Two people carry an outdoor robot of up to 78 kg by four handles, two on each side. This is the rear handle of a side; 20 are needed a year.

Datum: the outer face of the robot's steel side rail, at its lower edge, midway along the handle. Sizes are given as outward, rearward, up.

- The rail is 30 high and mild steel; the handle is welded to it.
- M6 screw heads, 10.5 across, sit on the rail at 59 to each side and 8 up. They must stay reachable.
- A tyre stands from 18 to 112 outward. Its top is 72 up, and its axle is 121 to 134 rearward.
- A gloved hand needs 45 clear above the tyre, and the grip should lie over it, away from the hull.
- Lift: 400 N upward at the grip, jolt included.
- Rain, mud and knocks.

The grip has to stand up past the tyre and then reach out over it, so the handle is one tube bent in two planes. Mild steel S235 bends without cracking and welds to the rail. Bare, it would rust in the rain, so handle and rail are painted together after welding.

The legs stand 150 apart, which puts their inner sides 5 mm clear of the screw heads. They rise 125 and then turn outward by 68, which leaves 49 mm between the grip and the tyre's highest point. The upright legs end 12 mm from the rail, so they pass inside the tyre. All bends have the same 24 mm radius and need one former.

The tube is 12 mm with a 1.5 wall. At the foot, 400 N × 68 mm is shared by two legs: 13.6 Nm each on 116 mm³, or 117 MPa. That is half of what S235 bears before it yields.

The part in FreeCAD (millimetres):

```python
"""Rear loop. x runs outward from the legs' axis, which lies 6 outside the rail's face; z runs up from their feet, 2 above the rail's lower edge."""

import math

import FreeCAD as App
import Part
from FreeCAD import Vector

LOOP_D, LOOP_WALL, LOOP_R, LOOP_RISE = 12, 1.5, 24, 125
REAR_LOOP = (184, 150, 68)


def rounded_path(points, radius):
    """Wire through the points, its right-angled corners rounded."""
    edges = []
    start = points[0]
    for before, corner, after in zip(points, points[1:], points[2:]):
        u = (before - corner).normalize()
        v = (after - corner).normalize()
        arc_start = corner + u * radius
        arc_mid = corner + (u + v) * (radius * (1 - math.sqrt(0.5)))
        arc_end = corner + v * radius
        edges.append(Part.LineSegment(start, arc_start).toShape())
        edges.append(Part.Arc(arc_start, arc_mid, arc_end).toShape())
        start = arc_end
    edges.append(Part.LineSegment(start, points[-1]).toShape())
    return Part.Wire(edges)


def carrying_loop(span, reach):
    leg = [(0, 0), (0, LOOP_RISE), (reach, LOOP_RISE)]
    points = [Vector(x, -span / 2, z) for x, z in leg] + [Vector(x, span / 2, z) for x, z in leg[::-1]]
    path = rounded_path(points, LOOP_R)

    def rod(radius):
        profile = Part.Wire([Part.makeCircle(radius, points[0], Vector(0, 0, 1))])
        return path.makePipeShell([profile], True, False)

    return rod(LOOP_D / 2).cut(rod(LOOP_D / 2 - LOOP_WALL))


result = carrying_loop(*REAR_LOOP[1:])
Part.show(result)
```
